A medical cart's head ends in a round nose with a selector mechanism inside. Design its outer cover. Origin: on the nose's axis, 13 mm above the head's centre; x forward.

- Motor plate: 139 mm diameter, x 155 to 165, with an M4 thread in its lowest edge at x 160.
- Port plate: flange 124 mm diameter, x 245 to 251.
- Hand ring: 120 mm diameter, from x 256.3 forward. It turns, and stays on when the cover comes off.
- Frame plate: x 65 to 75, 156 mm wide, top edge 45 mm above the axis. On its front four M5 screw heads stand out to x 80, 71 mm to either side of the axis, 5 and 21 mm below it. The head's side covers will be fitted round the nose afterwards; no gap may show above this plate.
- Service: the cover slides off forward after one screw.
- Painted, wiped with disinfectant, 150 a year.

Sliding off forward over the ring fixes the front: an end wall at x 255 with an opening of 122 mm, 1 mm clear of the ring all round. The wall also hides the edge of the port plate.

The body is a tube with 3 mm walls, 148 mm across at its root. It narrows by 0.6° toward the front, so that it leaves its mould. At the motor plate its inside is about 0.4 mm clear, so the plate centres it, and one M4 screw from below is enough.

The frame plate is wider than the nose, so the tube cannot pass it. Most of the wall ends at x 83, 3 mm clear of the screw heads on the plate. Only a tongue at the top runs back to x 60, more than 2 mm above the plate's edge, and closes the view from above.

ABS moulding gives the thin drafted wall and a surface to paint. The mould's parting steps round the tongue, and the screw hole is drilled afterwards.

CAD program (build123d, mm):

```python
"""Nose sleeve. x runs forward and z up; the origin lies 13 mm below the nose's axis, at the height of the head's centre."""

import functools
import math
from build123d import *

CLEAR = {3: 3.4, 4: 4.5, 5: 5.5, 6: 6.6, 8: 9}
STANDOFF = 80
HEAD_WALL = 3
DRAFT = 1
NOSE_Z, NOSE_R, NOSE_START, NOSE_END = 13, 74, 60, 255
SADDLE_T = 10
SADDLE_X = (-76, 65)
SADDLE_TOP = 58
SAFE_END = SADDLE_X[1] + SADDLE_T
MOTOR_PLATE_X = SAFE_END + STANDOFF
MOTOR_PLATE_T = 10
RING_D = 120
DOWN = (Align.CENTER, Align.CENTER, Align.MAX)


def lean(height, angle=DRAFT):
    return height * math.tan(math.radians(angle))


def facing(at, way, x_dir=None):
    """A place whose z axis points that way."""
    return Plane(at, z_dir=way, x_dir=x_dir or ((0, 1, 0) if abs(way[0]) > 0.9 else (1, 0, 0))).location


def sketch_of(points, plane=Plane.XY, radii=0):
    """A polygon. A corner's radius stands in radii, or third in its point, where a negative one is a chamfer."""
    radii = radii if isinstance(radii, list) else [p[2] if len(p) > 2 else radii for p in points]
    points = [tuple(p[:2]) for p in points]
    turn = sum(a[0] * b[1] - a[1] * b[0] for a, b in zip(points, [*points[1:], points[0]]))
    with BuildSketch() as outline:
        Polygon(*(points if turn > 0 else points[::-1]), align=None)
        for point, radius in zip(points, radii):
            corner = outline.vertices().sort_by_distance((*point, 0))[0]
            if radius > 0:
                fillet(corner, radius)
            elif radius < 0:
                chamfer(corner, -radius)
    return plane * outline.sketch


def drilled(points, way, diameter, depth):
    """Holes that enter faces which look that way."""
    with Locations(*[facing(p, way) for p in points]):
        Cylinder(diameter / 2, depth, align=DOWN, mode=Mode.SUBTRACT)


X = (1, 0, 0)
BELOW = (0, 0, -1)


def drawn(sketch, depth, draft=DRAFT, edge=0):
    """A sketch drawn along its normal with draft, its far edge rounded."""
    way = sketch.faces()[0].normal_at()
    with BuildPart(mode=Mode.PRIVATE) as block:
        extrude(sketch, depth, taper=draft)
        if edge > 0:
            fillet(block.faces().sort_by(Axis((0, 0, 0), way))[-1].edges(), edge)
    return block.part


def across(points, half, radii=0):
    """A side outline (x, z) carried across the product to both sides."""
    return extrude(sketch_of(points, Plane.XZ, radii), half, both=True, mode=Mode.PRIVATE)


@functools.cache
def nose_skin(wall=0):
    with BuildSketch(Plane.YZ.offset(NOSE_START), mode=Mode.PRIVATE) as root:
        with Locations((0, NOSE_Z)):
            Circle(NOSE_R - wall)
    return drawn(root.sketch, NOSE_END - NOSE_START - wall, 0.6, 7 - wall)


NOSE_SCREW = (MOTOR_PLATE_X + MOTOR_PLATE_T / 2, 0, NOSE_Z - NOSE_R + lean(MOTOR_PLATE_X - NOSE_START, 0.6))


def under_nose_tongue():
    return across([(NOSE_START - 1, SADDLE_TOP + 4), (SAFE_END + 8, SADDLE_TOP + 2), (SAFE_END + 8, -120), (NOSE_START - 1, -120)], 150)


holes = True

with BuildPart() as sleeve:
    add(nose_skin())
    add(nose_skin(HEAD_WALL), mode=Mode.SUBTRACT)
    drilled([(NOSE_END, 0, NOSE_Z)], X, RING_D + 2, HEAD_WALL)
    add(under_nose_tongue(), mode=Mode.SUBTRACT)  # only a tongue reaches over the frame plate (SADDLE)
    if holes:
        drilled([(NOSE_SCREW[0], 0, NOSE_SCREW[2] - 1)], BELOW, CLEAR[4], 3 * HEAD_WALL)

result = sleeve.part
```
